The deck is the fixed panel under a pool robot's lid. It holds the filter basket and carries the lid's latch. Datum: x from the mid-plane, y forward, z up from the pool floor.

- Basket: rim 265.6 x 140.5 x 2.5 mm, from y -117.7 to 22.8, top flush at z 172. Its body below the rim is 256.6 x 131.5 mm and tapers inward. Full, it weighs 46 N.
- Frame: lip underside at z 172.2, opening 288 mm wide, rear edge at y -135.5; close the gap beneath it. Screw bosses end at z 156, at (±157, 15) and (±106, -141.7).
- Top cover: rear wall at y 36.5.
- Lid: a tongue 30 x 3.4 mm enters at y -130. Two arms, 24 mm wide at x ±116, swing through notches in the basket's rim. With the lid shut they reach back to y 21.6 at z 172 and to y 22.5 at z 169.5.
- Latch: two 13 mm plungers at (±37, -127.3), stopped at z 162. The tray's top is at z 144, with screws at (±54, -128). The latch runs back to y -162 within x ±60.
- Wet, chlorinated, shaded by the lid. 20,000 a year.

The lid keeps the sun off, so ABS will do, injection moulded with a straight pull. The panel is 2.5 mm thick, with a skirt 18.5 mm deep that stiffens it and tucks under the frame's lip.

The basket's rim drops into a pocket 2.5 mm deep with 0.4 mm of play all round. It rests on a ledge about 4 mm wide. Below that, a collar 14 mm deep stands 0.7 mm off the basket's body at its top and guides it in.

Four ears reach out from the skirt to the frame's bosses. The skirt is left open for 128 mm at the rear, where the latch passes through. The tongue's slot is 31.6 x 5.7 mm, which leaves it 0.8 mm at each end. The plungers run in bosses of 17 mm whose lower ends, at z 162, are their stops. Two longer bosses reach down to z 144 for the tray's screws. Notches 26 mm wide let the arms swing.

The part in CadQuery (millimetres):

```python
"""Deck."""

import math
import cadquery as cq

WALL = 2.5
DRAFT = 0.7  # degrees
PILOT = 0.8
SIDES = (-1, 1)
BODY_Y, HALF_WIDTH, HALF_LENGTH, BOW, CORNER = 11.5, 175, 178, 850, 59
BAND = 31
BOSS_INSET, BOSS_Z = 18, 156
EAR_Z = BOSS_Z - WALL
BOSS_X = HALF_WIDTH - BOSS_INSET
COVER_EDGE = 36.5
DECK_Z = 172
ARM_X = 116
TONGUE_X = 15
TONGUE_Y = -130
PLUNGER_X = 37
PLUNGER_Y = -127.3
PLUNGER_D = 13
TRAY_Z, TRAY_SCREWS = 144, ((-54, -128), (54, -128))
BASKET_MOUTH, BASKET_CORNERS, BASKET_RIM = (126.3, 16.3, -111.2), (3, 14), 6.5


def lean(height, angle=DRAFT):
    return abs(height) * math.tan(math.radians(angle))


def level(z):
    return cq.Workplane("XY", origin=(0, 0, z))


def block(x0, x1, y0, y1, z0, z1):
    return cq.Workplane("XY", origin=(x0, y0, z0)).box(x1 - x0, y1 - y0, z1 - z0, centered=False)


def turned(points, spots):
    """A profile of (radius, height) points, revolved about an upright axis at each spot."""
    shape = cq.Workplane("XZ").polyline(points).close().revolve(360, (0, 0, 0), (0, 1, 0)).val()
    return cq.Workplane("XY").pushPoints(spots).eachpoint(lambda loc: shape.moved(loc))


def cones(spots, d, start, end):
    """Drafted pins, d across at start and narrower at end."""
    return turned([(0, start), (d / 2, start), (d / 2 - lean(end - start), end), (0, end)], spots)


def tubes(spots, d, bore, tip, root):
    """Drafted bosses: d and bore hold at the tip."""
    grow = lean(root - tip)
    return turned([(bore / 2, tip), (d / 2, tip), (d / 2 + grow, root), (bore / 2 - grow, root)], spots)


def screw_bosses(spots, screw, tip, root, pilot=PILOT):
    """Bosses for thread-forming screws."""
    return tubes(spots, round(2.1 * screw, 1), round(pilot * screw, 1), tip, root)


def plan(inset, z):
    width, length, bow, corner = HALF_WIDTH - inset, HALF_LENGTH - inset, BOW - inset, CORNER - inset
    slant = math.asin((width - corner) / (bow - corner))
    side = length - bow + (bow - corner) * math.cos(slant)
    x, y = bow * math.sin(slant), length - bow + bow * math.cos(slant)
    return (
        cq.Workplane("XY", origin=(0, BODY_Y, z))
        .moveTo(width, -side)
        .lineTo(width, side)
        .tangentArcPoint((x, y), relative=False)
        .threePointArc((0, length), (-x, y))
        .tangentArcPoint((-width, side), relative=False)
        .lineTo(-width, -side)
        .tangentArcPoint((-x, -y), relative=False)
        .threePointArc((0, -length), (x, -y))
        .tangentArcPoint((width, -side), relative=False)
        .close()
    )


def plan_prism(inset, z0, z1):
    """The plan, with that inset at z0, narrowing toward z1."""
    ends = [plan(inset, z0).val(), plan(inset + lean(z1 - z0), z1).val()]
    return cq.Workplane(obj=cq.Solid.makeLoft(ends, True))


SIDE_SCREWS = [(s * BOSS_X, 15) for s in SIDES]
REAR_SCREW_Y = BODY_Y - (HALF_LENGTH - BOW + math.sqrt((BOW - BOSS_INSET) ** 2 - 106**2))
REAR_SCREWS = [(s * 106, REAR_SCREW_Y) for s in SIDES]
DECK_SCREWS = SIDE_SCREWS + REAR_SCREWS


def ahead_of(y, angle):
    """All that lies in front of a face through y at the deck's height, which leans forward by angle."""
    return (
        cq.Workplane("YZ", origin=(-200, 0, 0))
        .polyline([(y - lean(42, angle), DECK_Z - 42), (y + lean(38, angle), DECK_Z + 38), (250, DECK_Z + 38), (250, DECK_Z - 42)])
        .close()
        .extrude(400)
    )


def ears(inset):
    """Screw ears from a skirt out to the frame's bosses."""
    return (
        level(EAR_Z)
        .pushPoints([(x - math.copysign(10.5, x), y) for x, y in SIDE_SCREWS])
        .slot2D(32, 11)
        .pushPoints([(x, y + 10.5) for x, y in REAR_SCREWS])
        .slot2D(32, 11, 90)
        .extrude(WALL)
        .cut(plan_prism(inset, EAR_Z - 1, BOSS_Z + 1))
        .cut(level(EAR_Z).pushPoints(DECK_SCREWS).circle(3.9 / 2).extrude(WALL))
    )


def basket_outline(grow, z):
    x, front, rear = BASKET_MOUTH
    x, front, rear = x + grow, front + grow, rear - grow
    sharp, full = (r + grow for r in BASKET_CORNERS)
    return (
        level(z)
        .moveTo(-x + full, rear)
        .lineTo(x - full, rear)
        .tangentArcPoint((x, rear + full), relative=False)
        .lineTo(x, front - sharp)
        .tangentArcPoint((x - sharp, front), relative=False)
        .lineTo(-x + sharp, front)
        .tangentArcPoint((-x, front - sharp), relative=False)
        .lineTo(-x, rear + full)
        .tangentArcPoint((-x + full, rear), relative=False)
        .close()
    )


def basket_prism(grow, z0, z1):
    """The basket's outline, grown by that much at z0, narrowing toward z1."""
    ends = [basket_outline(grow, z0).val(), basket_outline(grow - lean(z1 - z0), z1).val()]
    return cq.Workplane(obj=cq.Solid.makeLoft(ends, True))


PLUNGERS = [(s * PLUNGER_X, PLUNGER_Y) for s in SIDES]
PLUNGER_STOP = 162


def deck_gap():
    """The gap in the deck's skirt, where the latch lies."""
    return level(EAR_Z - 1).center(0, -142.5).rect(128, 35).extrude(DECK_Z - WALL - EAR_Z + 1, taper=DRAFT)


under = DECK_Z - WALL
deck = (
    plan_prism(BAND - 3.3, EAR_Z, DECK_Z)
    .cut(plan_prism(BAND - 3.3 + WALL, EAR_Z - 1, under))
    .cut(deck_gap())
    .cut(ahead_of(COVER_EDGE - 0.3, DRAFT))
    .union(ears(BAND - 2))
    .union(basket_outline(BASKET_RIM + 2.3, under).extrude(-2.2))  # ledge for the basket's rim
    .union(basket_prism(4.8, under, under - 14))
    .union(tubes(PLUNGERS, PLUNGER_D + 4, PLUNGER_D, PLUNGER_STOP, under))
    .union(screw_bosses(TRAY_SCREWS, 3.5, TRAY_Z, under))
)
for y in (24.5, 28.5):
    deck = deck.union(block(-102, 102, y - 0.8, y + 0.8, DECK_Z - 1, DECK_Z + 0.6))

arm_gaps = (
    level(under - 3)
    .pushPoints([(s * ARM_X, (21.6 + 40) / 2) for s in SIDES])
    .rect(26, 40 - 21.6)
    .extrude(7, taper=DRAFT)
)
deck = (
    deck.cut(basket_outline(BASKET_RIM + 0.4, DECK_Z).extrude(-WALL))
    .cut(basket_prism(2.7, under + 1, under - 15))
    .cut(cones(PLUNGERS, PLUNGER_D + 0.6, PLUNGER_STOP - 1, DECK_Z + 1))
    .cut(block(-TONGUE_X - 0.8, TONGUE_X + 0.8, TONGUE_Y - 3.5, TONGUE_Y + 2.2, under - 1, DECK_Z))
    .cut(arm_gaps)
)

result = deck
```
